A floor-cleaning robot's dirty-water tank tips open sideways on a gas spring, and this piece holds the spring's lower end: the pin axis runs fore and aft, 158 mm above the robot's 6 mm steel floor plate, and the spring's eye, 7.6 mm wide, turns on a shoulder screw of 10 x 8 mm whose M8 thread enters from the front. The spring works in a plane that leans 1.8° forward, at 45° to 54° from the horizontal; it pushes with about 200 N when the tank is shut and is pulled with about 150 N when it is open, and 1,000 N must be allowed for a tank that is dropped on to its stop. Cleaning solution can drip on it, and 200 are needed a year.

The job is to carry a sideways pull 158 mm above a steel plate. I cut the lug from S235, which welds straight to that plate and is coated with it.

The thickness comes from the screw. In 8 mm plate an M8 thread has one full diameter of engagement, so no nut is needed behind it for strength. Depth alone does not keep the screw from working loose as the eye turns, and the open tank hangs on it, so it must go in with medium-strength threadlocker.

The bending is largest at the foot, so the lug is 60 mm wide there and tapers to 26 mm at the top. With 1,000 N at 45° the foot sees 707 N x 158 mm = 112 Nm. Its section is 8 x 60² / 6 = 4,800 mm³, which gives 23 MPa. The eye's middle lies 8 mm in front of the lug's, so the upward 707 N also bend the lug across its thickness: 5.7 Nm on 60 x 8² / 6 = 640 mm³ add 9 MPa, and the straight pull adds 1.5 MPa. Together that is 34 MPa, and S235 yields at 235 MPa. The wide foot also gives the weld its length.

The top ends 13 mm above the pin axis. That leaves 9 mm of steel over the thread. Its corners are rounded to 10 mm.

The model, in build123d:

```python
"""Stay lug. Stands on the floor plate; drawn about the gas spring's lower pin, with y up along the lug, z forward and the front face at z = 0"""

import math
from build123d import *

def polar(angle, length=1):
    return Vector(math.cos(math.radians(angle)), math.sin(math.radians(angle))) * length


def at(x, y, z, way=(0, 0, 1), side=None):
    """A place whose z points that way."""
    return Location(Plane((x, y, z), x_dir=side, z_dir=way))


FORE = (-1, 0, 0)
FLOOR_Z = 213  # top of the chassis plate
SEAM_Z = 631
SEAM_RISE = 1.8
UPPER = Pos(0, 0, SEAM_Z) * Rot(0, -SEAM_RISE, 0)  # the tipping tank's frame, which leans 1.8 degrees forward
STAY_X, STAY_ENDS = -432, (Vector(70, -247), Vector(-150, -24))
THICK = 8
SHOULDER = 8
STAY_PINS = [UPPER * at(STAY_X + SHOULDER / 2, end.X, end.Y, FORE, (0, -1, 0)) for end in STAY_ENDS]


def outline(corners, grow=0):
    """A flat face through corners (x, y) or (x, y, radius), grown all round."""
    with BuildSketch() as face:
        Polygon(*[c[:2] for c in corners], align=None)
        for x, y, r in (c for c in corners if len(c) > 2 and c[2]):
            fillet(face.vertices().sort_by_distance((x, y, 0))[0], r)
        if grow:
            offset(amount=grow, kind=Kind.INTERSECTION)
    shape = face.face()
    return shape if shape.normal_at().Z > 0 else -shape


foot = (FLOOR_Z - STAY_PINS[0].position.Z) / polar(SEAM_RISE).X
with BuildPart() as lug:
    with BuildSketch():
        add(outline([(-30, foot), (30, foot), (13, 13, 10), (-13, 13, 10)]))
        Circle(4, mode=Mode.SUBTRACT)
    extrude(amount=-THICK)

result = lug.part
```
